This piece joins a furnace heater's tail to its supply lead, just outside the hot casing.

- It sits in a ceramic socket with a hexagonal hole, 14.5 mm across flats and 14 mm deep. All positions are from the socket's floor.
- The tail comes up through the middle of the floor as two 1.6 mm wires side by side, and ends at 12 mm.
- A 5.5 mm hole in one flat of the socket, at 7 mm, gives access from the side.
- The lead ends in an M5 ring lug, which must lie clear of the socket's rim.
- Either wire must come off without disturbing the other.
- It carries 10 A at 230 V. Allow for 400 °C.
- Make 4,000 a year, without special tools.

A clamp that stays tight at 400 °C is the main demand. Brass would soften there and zinc plating would not last, so the terminal is stainless 304. Its poor conductivity hardly matters in so thick a piece: 0.73 × 10⁻⁶ × 0.026 / 156 × 10⁻⁶ ohm × (10 A)² = 0.01 W.

Hexagon bar, 14 mm across flats, fits the socket as bought. It is sawn to 26 mm, which puts the lug 12 mm above the rim, and then only drilled and tapped.

One 4.2 mm hole runs right through. It takes the two wires, 3.2 mm wide together, and it is also the tapping size for M5. The outer 12 mm are threaded for the lug's screw.

A second M5 thread enters from a flat, 7 mm from the inner end, and its screw presses the wires against the bore. The wall there is 4.9 mm, or six turns of thread. The two threads lie 4.5 mm apart, so each screw works alone.

CAD program (CadQuery, mm):

```python
"""Terminal."""

import math

import cadquery as cq

TERMINAL_AF, TERMINAL_L, TERMINAL_BORE, TERMINAL_SCREW_L, TAIL_SCREW_Z = 14, 26, 4.2, 12, 7

terminal = (
    cq.Workplane("XY")
    .polygon(6, TERMINAL_AF / math.cos(math.pi / 6))
    .circle(TERMINAL_BORE / 2)
    .extrude(TERMINAL_L)
    .faces("<Y")
    .workplane(origin=(0, 0, TAIL_SCREW_Z))
    .hole(5, TERMINAL_AF / 2)
    .faces(">Z")
    .workplane(origin=(0, 0, 0))
    .hole(5, TERMINAL_SCREW_L)
)

result = terminal
```
